Across the top front of a robot's board rack runs one member. The front panels hang from it and the deck rests on it.

- Datum: the rack's middle. The rack is 267.85 mm wide.
- Two corner posts, 12 mm square, have M3 threads 127.9 mm to either side.
- Side rails already lie on the posts. Their front ends are 5 mm thick tongues, 12 mm wide and 12.3 mm long, with a clearance hole over the post's thread.
- The deck's underside is 10 mm above the posts and must lie flat. Its front screws are M3, at 45 and 67 mm right.
- Front parts take M3 screws 5 mm below the deck, at 111, 31 and 10.5 mm left and at 35 and 95 mm right.
- Load: 100 N down at mid-span, from someone leaning.
- One a year.

The rail must share a 10 mm height with the side rails' tongues, so I halve it over them. It is 12 x 10 mm 6061 bar, 267.85 mm long, with the lower 5 mm cut away over the last 12.3 mm at each end. One countersunk M3 screw then holds both rails to the post, and its head lies flush under the deck.

All other holes are M3 threads drilled right through in a jig: two downward for the deck and five from the front. None of them cross.

The rail spans 255.85 mm between the posts. A load of 100 N in the middle gives 100 x 255.85/4 = 6,400 N mm. With a front hole at mid-height the section modulus is about 195 mm³, so the stress is 33 MPa. At the halved ends 50 N acts over 6.3 mm, which is about 6 MPa.

CAD program (FreeCAD, mm):

```python
"""Front rail, seen from the front: x = 0 lies 9 mm to the right of the rack's middle, and z = 0 is the top of the posts."""

import FreeCAD as App
import Part
from FreeCAD import Vector

CLEAR = {2.5: 2.7, 3: 3.4, 4: 4.5, 5: 5.5}
SINK = 2.24  # head of an ISO 10642 screw, in diameters
CAGE_X = -9
POST = 12
TOP_RAIL_H = 10
HALF_PITCH = 133.35
ROW_PITCH = 122.5
OUTER_ROW = (HALF_PITCH + ROW_PITCH) / 2
CAGE_W = 2 * OUTER_ROW + POST
CAGE_LEFT, CAGE_RIGHT = CAGE_X - CAGE_W / 2, CAGE_X + CAGE_W / 2
POST_XS = (CAGE_LEFT + POST / 2, CAGE_RIGHT - POST / 2)
MULLION_X = -19.5
COPPER_SCREW_XS = (-120, -40)
SHELF_X = 56
SHELF_PITCH = 60
DECK_FRONT_XS = (36, 58)
UP = Vector(0, 0, 1)
FORE = Vector(0, -1, 0)


def slab(x, y, z):
    return Part.makeBox(x[1] - x[0], y[1] - y[0], z[1] - z[0], Vector(x[0], y[0], z[0]))


def drilled(places, d, depth, way=UP):
    return [Part.makeCylinder(d / 2, depth, p, -way) for p in places]


def sunk(places, d, depth, way=UP):
    """A countersunk clearance hole."""
    heads = [
        Part.makeCone(SINK * d / 2, CLEAR[d] / 2, (SINK * d - CLEAR[d]) / 2, p, -way)
        for p in places
    ]
    return drilled(places, CLEAR[d], depth, way) + heads


FACE_XS = (*COPPER_SCREW_XS, MULLION_X)
SHELF_XS = (SHELF_X - SHELF_PITCH / 2, SHELF_X + SHELF_PITCH / 2)
LAP = POST + 0.3  # front rail and top rails are halved over each other, and one screw holds both to the post

h = TOP_RAIL_H
part = slab((CAGE_LEFT, CAGE_RIGHT), (-POST / 2, POST / 2), (0, h))
for span in ((CAGE_LEFT, CAGE_LEFT + LAP), (CAGE_RIGHT - LAP, CAGE_RIGHT)):
    part = part.cut(slab(span, (-POST / 2, POST / 2), (0, h / 2)))

holes = sunk([Vector(x, 0, h) for x in POST_XS], 3, h)
holes += drilled([Vector(x, 0, h) for x in DECK_FRONT_XS], 3, h)
holes += drilled([Vector(x, -POST / 2, h / 2) for x in FACE_XS + SHELF_XS], 3, POST, FORE)
for hole in holes:
    part = part.cut(hole)

result = part.removeSplitter()
Part.show(result)
```
